Chips on a guideway ruin the rollers that run on it. At the end of each roller box, a wiper must sweep the guideway and wet it with oil, at 1.5 m/s. Datum: the middle of the guideway's top.
- The guideway is 35 wide. A gear rack beside it begins 31 below its top and must not be touched.
- Rollers run on the guideway's top and on both its flanks, there down to 27.5 below the top.
- The wiper is held between the box's end and a cover plate, 5 mm apart, by two screws in 10 mm sleeves, at ±30 and 52 up.
- A 4 mm oil tube arrives 60 up and 22.5 to one side: left on one upper box, right on the other. The lower boxes have none; their guideway is oiled elsewhere.
- One shape should serve all boxes.
- 160 a year.

Felt sweeps, holds oil and gives way, so it does all three jobs in one piece. It is 6 mm thick and its sleeves are 5 mm long, so the cover plate squeezes it by 1 mm and holds it still.

A slot from below straddles the guideway. It is 33.8 wide and its top lies 0.6 mm low, so the felt presses by 0.6 mm on the running face and on both flanks. The legs reach 28 mm down and end 3 mm above the rack. Legs of 22 mm would clear the rack by 9 mm, but they are too short: the rollers on the flanks run down to 27.5 mm, so the lowest 5.5 mm of their tracks would be neither swept nor oiled.

The sleeve holes are 9.6 mm for 10 mm sleeves, which keeps the sleeves captive when the wiper is taken off. There are two 4.3 mm oil holes, mirrored. The tube uses one of them, so left and right boxes share one part. The felt is laser-cut from sheet, which needs no cutting die at 160 a year.

The model, in FreeCAD:

```python
"""Wiper felt. The origin lies midway between the sleeves, 52 above the middle of the guideway's top; y is up, and z points from the box's end to the cover plate."""

import FreeCAD as App
import Part
from FreeCAD import Vector

BOTH = (-1, 1)
TUBE_DEEP = 450
BEAM_BOTTOM = 2060
BEAM_TOP = BEAM_BOTTOM + TUBE_DEEP
WAY_W = 35
WAY_H = 60
WAY_FRONT = 90
SOLE_T = 14
BED_T = 6
SOLE_Z = BEAM_TOP + BED_T
WAY_Y = WAY_FRONT + WAY_W / 2
WAY_TOP = SOLE_Z + SOLE_T + WAY_H
DECK_TOP = 2700
BOX_H = 100
BOX_Z = DECK_TOP - BOX_H
OIL_WAY = (85, 50)
WIPER_W, WIPER_FELT_T, WIPER_PLATE_H, WIPER_Z = 100, 6, 50, 42
SPACER_D = 10
WIPER_SQUEEZE = 0.6
LEAD_D = 4


def plain(points, d, depth):
    return [Part.makeCylinder(d / 2, depth, p) for p in points]


WIPER_FELT_HOLES = plain([Vector(s * 30, 0, 0) for s in BOTH], SPACER_D - 0.4, WIPER_FELT_T)  # they keep the spacers captive
WIPER_OIL_HOLES = plain([Vector(s * (WAY_Y - OIL_WAY[0]), OIL_WAY[1] - WIPER_Z, 0) for s in BOTH], LEAD_D + 0.3, WIPER_FELT_T)  # one takes the oil tube


way = WAY_TOP - BOX_Z - WIPER_Z
width = WIPER_W - 14
height = WIPER_PLATE_H / 2 - way + 28  # the flank rollers' tracks end 27.5 down, and the rack begins at 31
felt = Part.makeBox(width, height, WIPER_FELT_T, Vector(-width / 2, WIPER_PLATE_H / 2 - height, 0))

slot_w = WAY_W - 2 * WIPER_SQUEEZE
slot = Part.makeBox(slot_w, WAY_H, WIPER_FELT_T, Vector(-slot_w / 2, way - WIPER_SQUEEZE - WAY_H, 0))
felt = felt.cut([slot] + WIPER_FELT_HOLES + WIPER_OIL_HOLES)

result = felt
Part.show(result)
```
